A titanium sleeve, bore 34.9 mm and wall 1.55 mm, spins at 60,000 rpm with three magnet rings (35 x 29 x 4 mm) pressed into it. The rings repel each other along the axis, and this part must hold them in for good, using the 3 mm of bore left between the last ring and the sleeve's open end. A fixed post 27.5 mm across passes through the middle and must never be touched, even when the rotor leans 0.3 mm; the magnets' field must not be disturbed, temperatures reach 100 °C in vacuum, and 1,500 are needed a year.

With only 3 mm of depth there is little room for a thread or a circlip groove, so this is a plain ring held by its press fit. It is 35 mm across, 0.1 mm over the bore, and fills the whole 3 mm.

The material has to be non-magnetic, or it would draw the field aside. Aluminium also grows more than titanium: over 80 K the difference on 35 mm is 0.04 mm, so the grip gets tighter when hot, where a titanium ring would only keep its grip. Pressing leaves roughly 120 MPa of compression in the ring, far below the yield of 7075-T6.

The bore is 31 mm, which leaves 1.75 mm to the post and still backs the outer 2 mm of the magnet's 3 mm width. It is turned in one setting, with a 0.3 mm chamfer on the leading edge to start the press.

CAD program (FreeCAD, mm):

```python
"""Magnet keeper."""

import FreeCAD as App
import Part
from FreeCAD import Vector

ROTATING_MAGNET = (29, 35)
SLEEVE_BORE = 31
KEEPER_H = 3

keeper = Part.makeCylinder(ROTATING_MAGNET[1] / 2, KEEPER_H)
top_rim = [e for e in keeper.Edges if e.BoundBox.ZMin > KEEPER_H / 2]
keeper = keeper.makeChamfer(0.3, top_rim)
bore = Part.makeCylinder(SLEEVE_BORE / 2, KEEPER_H + 2, Vector(0, 0, -1))

result = keeper.cut(bore)
Part.show(result)
```
